Turning this part by hand clamps the grip tube in a tattoo machine. It bears on a 9 mm steel washer; measured inward from the washer's outer face, it passes a wall with a 4.5 mm hole, which ends at 3.3 mm, and engages an M4 thread in a loose ring that begins at 4.6 mm. The clamped tube's surface lies at 8.2 mm and must not be touched. A cross pin 3.54 mm thick is pressed through the outer end for the fingers, which apply up to 0.6 N m and so pull the ring with about 750 N. Production is 30,000 a year.

Reach decides the shank. It is M4 and 7.8 mm long, so it stops 0.4 mm short of the tube and still has 3.2 mm in the ring, about four full turns after its 0.4 mm chamfer. At 750 N the thread's 8.8 mm² is stressed to 85 MPa, which a soft cold-heading steel, C10C, carries. Heading forms shank and head in one piece with little waste, and the key is then blackened.

The head is 8 mm across, to sit within the washer, and 10.6 mm long. Its 3.5 mm cross hole lies 7 mm from the washer, which gives the fingers room behind the pin. The hole leaves 2.25 mm of steel on either side and 1.85 mm beyond, enough to hold a pin with 0.04 mm of interference. The outer edge is rounded by 0.6 mm.

The part in FreeCAD (millimetres):

```python
"""Vise key."""

import FreeCAD as App
import Part
from FreeCAD import Vector

M4 = 4
KEY_D, KEY_L, KEY_EDGE, KEY_PIN_Z = 8, 10.6, 0.6, 7
KEY_SHANK = 7.8  # ends 0.4 short of a clamped stem
KEY_PIN_D = 3.5

head = Part.makeCylinder(KEY_D / 2, KEY_L)
top_edges = [e for e in head.Edges if e.BoundBox.ZMin > KEY_L / 2]
head = head.makeFillet(KEY_EDGE, top_edges)

shank = Part.makeCylinder(M4 / 2, KEY_SHANK, Vector(0, 0, -KEY_SHANK))
end_edges = [e for e in shank.Edges if e.BoundBox.ZMax < -KEY_SHANK / 2]
shank = shank.makeChamfer(0.4, end_edges)

key = head.fuse(shank)
pin_hole = Part.makeCylinder(
    KEY_PIN_D / 2, 2 * KEY_D, Vector(-KEY_D, 0, KEY_PIN_Z), Vector(1, 0, 0)
)

result = key.cut(pin_hole)
Part.show(result)
```
